The outer body of a cord's server end plugs into an inlet recess of 24.25 x 16.3 mm and is pulled out by hand at up to 50 N; the standard nose is 23 x 15.8, at least 18 long, with 5 mm bevels on the two earth-side corners. It is formed round a rigid contact box 20.8 mm wide, from 3 to 21.4 behind the face and from 6.8 below to 6.2 above the nose's middle, whose walls bear about 40 MPa, then round a PVC filler up to 20.2 wide that ends at 42.5 and a 9.3 mm PVC-jacketed cord. Three windows in the filler's top, 6 x 1.4 mm at their foot and centred 27 behind the face, lie open down to the crimps, two of them live at 250 V; the body must fill and insulate them. Pins of 2 x 4 mm enter 7 to either side and 2 up, and at the centre 2 down; the body may be 36 x 27 across and stand 65 out of the inlet, must hold 133 N on the cord and spare it sharp bends, and is green, 200,000 a year.

Soft green PVC fuses with the jacket and the filler, and should fill at 10 to 30 MPa, below what the contact box bears. It is insert moulded over them in one shot.

The nose is 18.5 mm long. It closes the box in with 3 mm of PVC at the face and 1.1 mm at the sides. Three slots of 3 x 5.1 mm let the pins through.

Behind it the grip starts 26.4 x 20.2 mm, with a shoulder too near the inlet's rim to pull on, and narrows in a hollow with five 0.8 mm ribs for the thumb. A rounded collar behind the hollow takes the pull and stops fingers from slipping off.

The tail is about 14 mm across and ends 60 mm behind the face. Four staggered rows of quarter slots, 1.6 mm wide, let it bend in steps. The nose has 0.6° of draft and the grip 1°.

CAD program (CadQuery, mm):

```python
"""C13 overmould."""

from math import cos, radians, sin, tan
import cadquery as cq

DRAFT = 1  # PVC mouldings, from their parting at z = 0
FINE_DRAFT = 0.6  # rigid mouldings and the C13 nose
EDGE_R, GRIP_EDGE_R = 0.5, 0.8
CORD_D = 9.3
CORE_D = 3.4
WIRE_D = 1.65  # 41 strands, 2.08 mm2, drawn solid
CORE_CIRCLE = 1.9  # radius on which the cores lie, pressed together
LAY = {"line": 120, "neutral": -120, "earth": 0}  # degrees from the earth core
BARE = 1.2  # between a terminal and its core's insulation
CORE_LEAD, CORE_BEND = 2.7, 5  # the cores' bends between terminal and jacket
HELD = 10  # cord behind each tail, gripped by the mould
NOSE_W, NOSE_H, NOSE_L = 23, 15.8, 18.5
NOSE_BEVEL, NOSE_R, BEVEL_R = 5, 3, 2
C13_POLES = {"line": (7, 2), "neutral": (-7, 2), "earth": (0, -2)}
SLOT_W, SLOT_H = 3, 5.1
C13_GRIP = [(NOSE_L, 13.2, 10.1, -10.1, 3.6, 3), (24, 12.5, 9.5, -9.6, 4, 2.8), (29.5, 11.3, 8.2, -9.1, 4.6, 2.5), (35, 10, 6.6, -8.7, 5, 2.2)]
C13_COLLAR = [C13_GRIP[-1], (36, 10, 6.7, -8.6, 5, 2.3), (37, 10.3, 7.3, -8.4, 5, 2.6), (38, 10.8, 8.1, -8.2, 4.8, 3),
              (39.3, 10.9, 8.5, -8, 4.4, 3.4), (40.8, 10.6, 8.4, -7.8, 4.2, 3.6)]
C13_RIBS, C13_RIB_AT, C13_RIB_STEP = 5, cq.Vector(29, 0, 8.3), cq.Vector(1.4, 0, -0.4)  # down the thumb hollow
C13_RIB_D, C13_RIB_L = 0.8, 11
C13_END, C13_TAIL_D = 60, (14.4, 14)  # at its root and its tip
TAIL_SLOTS, TAIL_PITCH, TAIL_LAST = 4, 3.7, 4.2  # rows, their pitch, last row to the end
TAIL_SLOT_W, TAIL_WEB, TAIL_R = 1.6, 1.4, 1.2
CROWN = 0.4  # round end faces are coned for draft
CHANNEL_W, CHANNEL_L = 3.7, 4.5
NECK_L = 2.6
RELIEF_L = 1
CRIMP_H, CRIMP_L = 2.15, 4.4  # squeezes the strands to 1.8 mm2
CONTACT_X, CONTACT_DROP = 14.5, 3.9  # channel behind the face and below the pin's axis
CRIMP_X = CHANNEL_L + NECK_L + RELIEF_L
CONTACT_END = CONTACT_X + CRIMP_X + CRIMP_L
HOUSING_X, HOUSING_W, HOUSING_BEVEL = 3, 20.8, 4.6
HOUSING_TOP, HOUSING_BOTTOM = 5.3, -6.8
HOUSING_WALL = 1.2
REAR_WALL = 2.4
POCKET_W = 3.9
POCKET_END = CONTACT_X + CHANNEL_L
HOUSING_END = POCKET_END + REAR_WALL
COVER_T = 0.9
COVER_R = 0.8
WINDOW_L, WINDOW_W = 6, 1.4
C13_JACKET = 37.5  # where the jacket begins
C13_INNER = [(HOUSING_END - 0.2, 9.5, 5.4, -6.3, 1.5, 6.1), (23, 10.1, 5.4, -7.5, 2, 6), (29.5, 10.1, 4.5, -7.5, 2.5, 6),
             (C13_JACKET, 6.6, 5.8, -6.2, 5.3, 5.5), (40, 6, 5.9, -5.9, 5.6, 5.6), (42.5, 5.9, 5.9, -5.9, 5.6, 5.6)]
STUMP = 0.2
C13_INNER_GATE = (C13_INNER[1][0] + 4, C13_INNER[1][1], 0, 2, 1.5, 90)


def across(x):
    """The plane across an end at x; its axes are y and z."""
    return cq.Workplane("YZ", origin=(x, 0, 0))


def both_sides(side):
    """An outline from the corners of its +y side, bottom first."""
    return [*side, *[(-y, z) for y, z in reversed(side)]]


def polygon(points):
    """A sketch of the closed outline through points."""
    return cq.Sketch().face(cq.Wire.makePolygon([cq.Vector(*p) for p in points], close=True))


def rounded(side, upper_r, lower_r):
    """An outline with its top corners and those below the parting rounded."""
    below = cq.selectors.BoxSelector((-50, -50, -1), (50, -0.1, 1))
    return (
        polygon(both_sides(side))
        .vertices(below).fillet(lower_r).reset()
        .vertices(">Y").fillet(upper_r).reset()
    )


def grip_section(x, half, top, bottom, upper_r, lower_r):
    """A rounded section whose sides lean in from the parting."""
    lean = tan(radians(DRAFT))
    side = [(half + bottom * lean, bottom), (half, 0), (half - top * lean, top)]
    face = rounded(side, upper_r, lower_r).faces().val()
    return face.outerWire().moved(across(x).plane.location)


def grip_loft(rows, ruled=False):
    return cq.Workplane(obj=cq.Solid.makeLoft([grip_section(*row) for row in rows], ruled))


def flared(base, length, width, height, draft):
    """A sharp-cornered block that stands on base and widens upwards by its draft."""
    spread = 2 * height * tan(radians(draft))
    return (
        cq.Workplane("XY", origin=base)
        .rect(length, width)
        .workplane(offset=height)
        .rect(length + spread, width + spread)
        .loft(ruled=True)
    )


def end_draft(x, way):
    """The wedge that drafts an end face at x, which looks along way (1 or -1)."""
    lean = way * 15 * tan(radians(DRAFT))
    return (
        cq.Workplane("XZ")
        .polyline([(x, 0), (x - lean, 15), (x + way * 5, 15), (x + way * 5, -15), (x - lean, -15)])
        .close()
        .extrude(20, both=True)
    )


def sleeve(start, end, diameters):
    """A tapered round body with a rounded far end."""
    root, tip = (d / 2 for d in diameters)
    profile = (
        polygon([(start, 0), (end + CROWN, 0), (end, tip), (start, root)])
        .vertices(cq.selectors.NearestToPointSelector((end, tip, 0)))
        .fillet(TAIL_R)
        .reset()
    )
    return cq.Workplane("XY").placeSketch(profile).revolve(360, (0, 0, 0), (1, 0, 0))


def tail(start, end, diameters):
    """The bend relief, with quarter slots in staggered rows."""
    root = diameters[0] / 2
    relief = sleeve(start, end, diameters)
    for row in range(TAIL_SLOTS):
        base = (end - TAIL_LAST - row * TAIL_PITCH, (-1) ** row * (root + TAIL_WEB) / 2, TAIL_WEB / 2)
        slot = flared(base, TAIL_SLOT_W, root, root, DRAFT)
        for turn in (0, 180):
            relief = relief.cut(slot.rotate((0, 0, 0), (1, 0, 0), turn))
    return relief


def rib(diameter, length):
    """A round-ended grip rib along y."""
    return (
        cq.Workplane("XZ")
        .circle(diameter / 2)
        .extrude(length / 2, both=True)
        .edges("%CIRCLE")
        .fillet(0.4 * diameter)
    )


def stump(x, y, z, width, depth, heading):
    """The room that a trimmed gate takes."""
    return cq.Workplane("XY").box(2 * STUMP, width, depth).rotate((0, 0, 0), (0, 0, 1), heading).translate((x, y, z))


def lay_offset(pole):
    """Where a core lies in the cord, as (y, z); the earth core is down."""
    angle = radians(LAY[pole])
    return CORE_CIRCLE * sin(angle), -CORE_CIRCLE * cos(angle)


def core(pole, y, z):
    """A core's way from behind its terminal into the jacket."""
    start, lay = CONTACT_END + BARE, lay_offset(pole)
    points = [(start, y, z), (start + CORE_LEAD, y, z), (C13_JACKET - CORE_LEAD, *lay), (C13_JACKET + CORE_LEAD, *lay)]
    path = cq.Wire.makePolygon([cq.Vector(*p) for p in points]).fillet(CORE_BEND)
    return cq.Workplane("YZ", origin=points[0]).circle(CORE_D / 2).sweep(path)


def housing():
    """The closed housing, drafted from z = 0 and bevelled like the nose.

    The hollows beside its keel lead the overmould's PVC to the face.
    """
    half, lean, top = HOUSING_W / 2, tan(radians(FINE_DRAFT)), HOUSING_TOP + COVER_T
    block = (
        across(HOUSING_X)
        .polyline(both_sides([(half + HOUSING_BOTTOM * lean, HOUSING_BOTTOM), (half, 0), (half - top * lean, top)]))
        .close()
        .extrude(HOUSING_END - HOUSING_X)
        .edges("|X and <Z")
        .chamfer(HOUSING_BEVEL)
        .cut(end_draft(HOUSING_END, 1))
        .edges("|X and >Z")
        .fillet(COVER_R)
    )
    under = C13_POLES["line"][1] - CONTACT_DROP - HOUSING_WALL
    keel = POCKET_W / 2 + HOUSING_WALL
    for side in (1, -1):
        hollow = flared((POCKET_END / 2, side * (keel + half / 2), -under), POCKET_END, half, -HOUSING_BOTTOM, FINE_DRAFT)
        block = block.cut(hollow.rotate((0, 0, 0), (1, 0, 0), 180))  # opens downwards
    return block


def crimp_window(pole):
    """Left in the filler by the vane that holds a crimp while the filler is moulded; the overmould fills it, down to the crimp, wire and core."""
    y, z = C13_POLES[pole]
    middle = z - CONTACT_DROP + CRIMP_H / 2
    window = flared((CONTACT_END, y, middle), WINDOW_L, WINDOW_W, NOSE_H, DRAFT)
    crimp = cq.Workplane("XY", origin=(CONTACT_END - CRIMP_L, y, middle)).box(CRIMP_L, CHANNEL_W, CRIMP_H, centered=(False, True, True))
    wire = cq.Workplane("YZ", origin=(CONTACT_END, y, middle)).circle(WIRE_D / 2).extrude(BARE)
    return window.cut(crimp).cut(wire).cut(core(pole, y, middle))


def c13_inner_shape():
    shape = grip_loft(C13_INNER, ruled=True).cut(end_draft(C13_INNER[-1][0], 1))
    for pole in C13_POLES:
        shape = shape.cut(crimp_window(pole))
    return shape


def c13_shape():
    """The C13 end's outside."""
    half, top, lean = NOSE_W / 2, NOSE_H / 2, tan(radians(FINE_DRAFT))
    side = [(half - NOSE_BEVEL, -top), (half - (top - NOSE_BEVEL) * lean, NOSE_BEVEL - top), (half, 0), (half - top * lean, top)]
    grip = (
        grip_loft(C13_GRIP)
        .union(grip_loft(C13_COLLAR))
        .faces("|X")
        .edges()
        .fillet(GRIP_EDGE_R)
        .cut(end_draft(NOSE_L, -1))
        .cut(end_draft(C13_COLLAR[-1][0], 1))
    )
    nose = (
        across(0)
        .placeSketch(rounded(side, NOSE_R, BEVEL_R))
        .extrude(NOSE_L + 1)
        .faces("<X")
        .edges()
        .fillet(EDGE_R)
    )
    shape = grip.union(nose).union(tail(C13_COLLAR[-2][0], C13_END, C13_TAIL_D))
    for k in range(C13_RIBS):
        shape = shape.union(rib(C13_RIB_D, C13_RIB_L).translate(C13_RIB_AT + C13_RIB_STEP * k))
    return shape


jacket = across(C13_JACKET).circle(CORD_D / 2).extrude(C13_END + HELD - C13_JACKET)
pin_slots = across(0).pushPoints(list(C13_POLES.values())).rect(SLOT_W, SLOT_H).extrude(HOUSING_X + 1)

result = (
    c13_shape()
    .cut(housing())
    .cut(c13_inner_shape())
    .cut(jacket)
    .cut(stump(*C13_INNER_GATE))
    .cut(pin_slots)
)
```
